Five small toothed pulleys in a robot's arm are open at their outer end so that the belt can be slipped on. Once it is on, something has to keep it there and hold the pulley on its shaft.

- Pulley: 37 mm across the tooth tips, flat end face, with a bore of 8 to 14 mm.
- Belt: its back runs at a radius of 20.3 mm.
- Fastening: one central button-head screw into the shaft's end, M4 at four places and M3 at the fifth. The heads are 7.6 and 5.7 mm across.
- Speed up to about 4,500 rpm; the belt's edge rubs lightly now and then.
- One design for all five places, 2,000 pieces a year.

This can be a plain disc. It is 43 mm across, so it stands about 1.2 mm above the belt's back and stops the belt from climbing off. It also covers the bore, so the central screw pulls the pulley against its shoulder. Over a 14 mm bore, though, the disc would dish for good from about 2 kN, and an M4 screw at its usual 3 N m pulls with nearly 4 kN. The M4 screws are therefore tightened to only 1 N m, with thread locker: that gives about 1.25 kN, plenty to hold a pulley endways.

A single 4.5 mm hole serves all five places, but the M3 screw needs a washer. M4 passes through the hole. The M3 head at 5.7 mm laps its edge by only 0.6 mm, and the disc can sit 0.75 mm off centre on that screw, so a 7 mm M3 washer goes under the head. Even that far off centre, the rim stands more than 0.4 mm above the belt's back.

The sheet is 1.5 mm DC01 steel. Aluminium that thin would dent under the screw head and wear at the belt's edge. Laser cutting suits 2,000 simple discs a year without paying for a punch tool. Tumbling afterwards matters here, because a sharp rim would cut the belt. Zinc plating keeps rust off.

The part in FreeCAD (millimetres):

```python
"""Pulley flange."""

import math
import FreeCAD as App
import Part
from FreeCAD import Vector

CLEAR = {3: 3.4, 4: 4.5, 5: 5.5, 6: 6.6, 8: 9, 10: 11}
BELT_PITCH = 5
BELT_LINE = 0.57
SMALL_TEETH = 24
PULLEY_RIM = 1.5


def pulley_r(teeth):
    return round(teeth * BELT_PITCH / (2 * math.pi) - BELT_LINE, 2)


def make_pulley_flange():
    """Its M4 screws get 1 N m and thread locker, so that it doesn't dish over the bore; the M3 screw has a 7 mm washer."""
    disc = Part.makeCylinder(round(pulley_r(SMALL_TEETH) + 3, 1), PULLEY_RIM)
    hole = Part.makeCylinder(CLEAR[4] / 2, PULLEY_RIM + 2, Vector(0, 0, -1))
    return disc.cut(hole)


result = make_pulley_flange()
Part.show(result)
```
